A cargo drone's arms fold upward by hand. This is the fixed half of the joint. Datum: tube axis, in the plane of the pins; x points to the body, z up.

- It grips an 80 mm tube, lined against crushing, that ends at x = 28.
- The moving half has 24 mm round eyes, 51.7 mm wide, at z = ±60, and between them a flange, 92 mm wide and 95 mm high, that closes to 0.2 mm from the fork.
- Pivot, z = +60: shoulder screw 12 × 80, M10 end.
- Lock, z = −60: removable 11.9 mm pin; its M10 end enters a steel insert, M14 × 1.5, 10 long.
- Full thrust: 921 N·m, 7.7 kN at each pin.
- Folded by 135°, the arm rests on a 12 × 50 × 8 mm pad at x = 20, z = 47.5. The lock pin then holds it down at x = 16, z = 73.
- An M5 × 0.5 switch senses the lock pin.
- The lock pin and its clip each hang from the fork on a 1.5 mm wire rope.
- A 73.6 mm lead guide lines the middle.
- Clamped for life, outdoors. 240 a year.

The clamp is never released, so its tension lasts for years in the wet. 7075-T6 can crack by stress corrosion under that, so I mill the fork from 6061-T6 and give it more metal.

The sleeve is 91 mm outside on an 80.2 mm bore, a 5.4 mm wall. A 2 mm saw slit and four M5 screws in two ears close it, and an M3 screw locates the tube.

At each pin two 20 mm lugs stand 52 mm apart and leave the moving half 0.3 mm of play. Each takes half of the 7.7 kN. The eye is flattened by 1 mm toward the tube axis, to clear the moving half's flange. Beside the M14 thread it keeps 23 − 14 = 9 mm of metal, so the mean stress is 3,840 / (9 × 20) = 21 MPa. The peak at the hole's rim is far higher and needs a proof load.

The upper lugs carry a lobe with a 12.2 mm hole, where the lock pin holds the folded arm. The switch screws into the side of the lock's eye that bears no load. The 74 mm passage has a 3 mm radius at its mouth, because leads bend there.

The part in build123d (millimetres):

```python
"""Hinge fork."""

import math
from build123d import *

FIT = 0.2  # a clamp's bore over its drawn tube; the screws take it up
SLIT = 2
LEAD_IN = 0.8
PITCH = {3: 0.5, 4: 0.7, 5: 0.8, 6: 1.0, 8: 1.25, 10: 1.5, 12: 1.75}
CLEAR = {3: 3.4, 4: 4.5, 5: 5.5, 6: 6.6}
HEAD_SEAT = {4: 8, 5: 9.5}
POCKET_R = 4.5  # corners of milled pockets
TUBE_D = 80
FOLD = 135
JOINT_PLAY = 0.1  # each face stands back
SLEEVE_D, SLEEVE_L, PASSAGE_D, PASSAGE_FILLET = 91, 126, 74, 3
FLANGE_T, FLANGE_W, FLANGE_H = 26, 92, 95
KNUCKLE_Z, KNUCKLE_R, KNUCKLE_FLAT, GUSSET = 60, 12, 11, 20
HEEL_L, HEEL_BACK, HEEL_NOSE = 28.5, 23, 2.5  # its land from the pin, and the angle of its back
BUFFER = (12, 50, 8)  # 95 Shore A: it gives 0.4 mm under the folded arm, and 2.3 mm to take the 24 J of one that is let fall
STOW_AT, STOW_HOLE = (16, 13), 12.2  # from the hinge pin; here the lock pin and its clip hold the folded arm down by its heel
FORK_GAP = 52
EAR_FROM, EAR_W, EAR_TOP, EAR_SEAT = 55, 22, 58, 8
PINCH_X, PINCH_Z = (64, 81, 98, 115), 51
WINDOW_X, WINDOW = (43, 83), (46, 20)
LOCATOR_X, LOCATOR_SEAT, LOCATOR_SPOT = 63, 44.2, 6.5
SIDE_POCKETS, SIDE_POCKET = ((-31, 10), (0, 5), (31, 10)), (24, 16)  # height and depth of each
PIN_D, PIN_PLAIN = 12, 80  # ISO 7379 shoulder screw 12 x 80, M10
LANYARD_AT = (41, 31)
LANYARD_HOLE = 3
STEEL_THREAD = 14
STEEL_THREAD_SEAT = (10.5, 13)
SWITCH_Y = 30
SWITCH_THREAD = (5, 0.5)
SWITCH_WAY = (19, 8)
LONG_FILLET, SIDE_FILLET = 10.5, 7
SAW_D, SAW_OFF = 63, 9  # the slitting saw, and how far its centre stays off an ear
HINGE_SAW = (EAR_FROM + 5, EAR_TOP + SAW_OFF)
DOWN = (Align.CENTER, Align.CENTER, Align.MAX)
FOOT = (Align.CENTER, Align.MIN)


def polar(r, angle):
    return r * math.cos(math.radians(angle)), r * math.sin(math.radians(angle))


def tangent(point, centre, r, side):
    """Where a line from point touches the circle."""
    dx, dy = point[0] - centre[0], point[1] - centre[1]
    x, y = polar(r, math.degrees(math.atan2(dy, dx) + side * math.acos(r / math.hypot(dx, dy))))
    return centre[0] + x, centre[1] + y


def on_circle(sketch, d):
    """The corners where ribs and ears meet a ring of that diameter."""
    return [v for v in sketch.vertices() if abs(math.hypot(v.X, v.Y) - d / 2) < 1e-4 and sum(e.geom_type == GeomType.LINE and e.distance_to(v) < 1e-4 for e in sketch.edges()) == 1]


def facing(x, y, z, way):
    return Plane((x, y, z), z_dir=way).location


def hole(d, depth):
    Cylinder(d / 2, depth, align=DOWN, mode=Mode.SUBTRACT)


def lead_in(d):
    Cone(d / 2, d / 2 + LEAD_IN, LEAD_IN, align=DOWN, mode=Mode.SUBTRACT)


GUSSET_TOUCH = tangent((GUSSET, FLANGE_H / 2), (0, KNUCKLE_Z), KNUCKLE_R, 1)
GUSSET_SLOPE = math.degrees(math.atan2(GUSSET_TOUCH[1] - KNUCKLE_Z, GUSSET_TOUCH[0]))  # of its normal
LAND_DROP = KNUCKLE_Z - FLANGE_H / 2 - BUFFER[2]  # of the buffer's top under the pin
STOW_LOBE = FLANGE_T - STOW_AT[0]
STOW = (STOW_AT[0], KNUCKLE_Z + STOW_AT[1])


def from_pin(r, angle):
    x, z = polar(r, angle)
    return x, KNUCKLE_Z + z


def heel_corners():
    """Root and end of its back, then end and root of its land, which lies on the buffer when the arm is folded."""
    reach, land = math.hypot(HEEL_L, LAND_DROP), 180 - FOLD
    return [from_pin(KNUCKLE_R / math.cos(math.radians(GUSSET_SLOPE - HEEL_BACK)), HEEL_BACK), from_pin(reach, HEEL_BACK),
            *(from_pin(r, land + math.degrees(math.asin(LAND_DROP / r))) for r in (reach, KNUCKLE_R))]


def lobe_corners():
    """From the flange's back up to the lobe of the stow hole, and the tangent from there to the knuckle."""
    normal = math.degrees(math.atan2(STOW_AT[1], STOW_AT[0]) + math.acos((KNUCKLE_R - STOW_LOBE) / math.hypot(*STOW_AT)))
    x, z = polar(STOW_LOBE, normal)
    return [(FLANGE_T, FLANGE_H / 2), (FLANGE_T, STOW[1]), (STOW[0] + x, STOW[1] + z), from_pin(KNUCKLE_R, normal)]


def knuckle_outline(heel):
    """A hinge half from the side: the two knuckles, and the notch before the ear. The upper knuckle has a heel on the tongue, and a lobe on the fork."""
    top, flat = FLANGE_H / 2, KNUCKLE_Z - KNUCKLE_FLAT
    crown = [(GUSSET, top), *heel_corners()] if heel else lobe_corners()
    with BuildSketch() as side:
        Polygon((0, -GUSSET_TOUCH[1]), (GUSSET_TOUCH[0], -GUSSET_TOUCH[1]), (GUSSET, -top), (SLEEVE_L, -top), (SLEEVE_L, EAR_TOP + 1), (EAR_FROM, EAR_TOP + 1),
                (EAR_FROM, top), *crown, (0, KNUCKLE_Z), align=None)
        with GridLocations(0, 2 * KNUCKLE_Z, 1, 2):
            Circle(KNUCKLE_R)
        fillet([side.vertices().sort_by_distance(p)[0] for p in ((GUSSET, -top), (EAR_FROM, top))], SIDE_FILLET)
        if heel:
            fillet([side.vertices().sort_by_distance(p)[0] for p in (*crown[:2], crown[-1])], SIDE_FILLET)
            fillet([side.vertices().sort_by_distance(p)[0] for p in crown[2:4]], HEEL_NOSE)
        else:
            with Locations(STOW):
                Circle(STOW_LOBE)
        with Locations((JOINT_PLAY, 0)):
            Rectangle(2 * KNUCKLE_R, 2 * flat, align=(Align.MAX, Align.CENTER), mode=Mode.SUBTRACT)
    return side.sketch


def sleeve_section():
    with BuildSketch(Plane.YZ.offset(FLANGE_T)) as sleeve:
        Circle(SLEEVE_D / 2)
        Rectangle(EAR_W, EAR_TOP, align=FOOT)
        fillet(on_circle(sleeve, SLEEVE_D), LONG_FILLET)
    return sleeve.sketch


def hinge_half(bands, heel):
    """The pins lie at x = 0 and the sleeve points to +x; bands: where knuckles stand, as (middle, width)."""
    with BuildPart() as half:
        extrude(sleeve_section(), amount=SLEEVE_L - FLANGE_T)
        with BuildSketch(Plane.YZ.offset(FLANGE_T)):
            Rectangle(FLANGE_W, FLANGE_H)
        extrude(amount=-FLANGE_T)
        with BuildSketch(Plane.YZ.offset(FLANGE_T)):
            for y, width in bands:
                with Locations((y, 0)):
                    Rectangle(width, 4 * KNUCKLE_Z)
        extrude(amount=-FLANGE_T - KNUCKLE_R - 1)
        with BuildSketch(Plane.XZ):
            add(knuckle_outline(heel))
        extrude(amount=FLANGE_W, both=True, mode=Mode.INTERSECT)
        with Locations(facing(SLEEVE_L, 0, 0, (1, 0, 0))):
            hole(TUBE_D + FIT, SLEEVE_L - FLANGE_T)
            hole(PASSAGE_D, SLEEVE_L)
            lead_in(TUBE_D + FIT)
        mouth = half.edges().filter_by(GeomType.CIRCLE).filter_by(lambda e: abs(e.radius - PASSAGE_D / 2) < 1e-4).group_by(Axis.X)[0]
        fillet(mouth, PASSAGE_FILLET)  # the leads bend over this edge when the arm is folded
        with BuildSketch(Plane.XZ), Locations([(x, 0) for x in WINDOW_X]):
            SlotOverall(*WINDOW, rotation=90)
        extrude(amount=FLANGE_W, both=True, mode=Mode.SUBTRACT)
        for side in (-1, 1):
            for z, depth in SIDE_POCKETS:
                with BuildSketch(Plane.XZ.offset(side * FLANGE_W / 2)), Locations((FLANGE_T / 2, z)):
                    RectangleRounded(SIDE_POCKET[1], SIDE_POCKET[0], POCKET_R)
                extrude(amount=-side * depth, mode=Mode.SUBTRACT)
        with BuildSketch(Plane.XZ):
            SlotCenterPoint((SLEEVE_L, HINGE_SAW[1]), HINGE_SAW, SAW_D)
        extrude(amount=SLIT / 2, both=True, mode=Mode.SUBTRACT)
        with Locations([facing(x, -EAR_W, PINCH_Z, (0, -1, 0)) for x in PINCH_X]):
            hole(HEAD_SEAT[5], EAR_W - EAR_SEAT)
            hole(CLEAR[5], EAR_W)
            hole(5, 2 * EAR_W)
        with Locations(facing(LOCATOR_X, -SLEEVE_D / 2, 0, (0, -1, 0))):
            hole(LOCATOR_SPOT, SLEEVE_D / 2 - LOCATOR_SEAT)
            hole(3, 6)
    return half.part


def knuckles(y):
    return [facing(0, y, z, (0, y, 0)) for z in (KNUCKLE_Z, -KNUCKLE_Z)]


HINGE_EYE, LOCK_EYE = knuckles(FLANGE_W / 2)
SWITCH_SEAT = facing(GUSSET_TOUCH[0], SWITCH_Y, -GUSSET_TOUCH[1], (GUSSET_TOUCH[0], 0, KNUCKLE_Z - GUSSET_TOUCH[1]))  # on the side of the eye that bears no load

width = (FLANGE_W - FORK_GAP) / 2
with BuildPart() as fork:
    add(hinge_half([(side * (FORK_GAP + width) / 2, width) for side in (-1, 1)], False))
    with Locations(knuckles(-FLANGE_W / 2)):
        hole(PIN_D, PIN_PLAIN)
        hole(10, FLANGE_W)
        lead_in(PIN_D)
    with Locations(LOCK_EYE):
        hole(STEEL_THREAD, STEEL_THREAD_SEAT[0])
        hole(STEEL_THREAD - PITCH[10], STEEL_THREAD_SEAT[1])
    with Locations(facing(STOW[0], -FLANGE_W / 2, STOW[1], (0, -1, 0))):
        hole(STOW_HOLE, FLANGE_W)
        lead_in(STOW_HOLE)
    with Locations([facing(0, side * LANYARD_AT[0], LANYARD_AT[1], (-1, 0, 0)) for side in (-1, 1)]):
        hole(LANYARD_HOLE, FLANGE_T)
    with Locations(SWITCH_SEAT):
        hole(SWITCH_THREAD[0], KNUCKLE_R)
    with Locations(facing(SWITCH_WAY[0], 0, -FLANGE_H / 2, (0, 0, -1))):  # for the switch's lead
        hole(SWITCH_WAY[1], FLANGE_H / 4)

result = fork.part
```
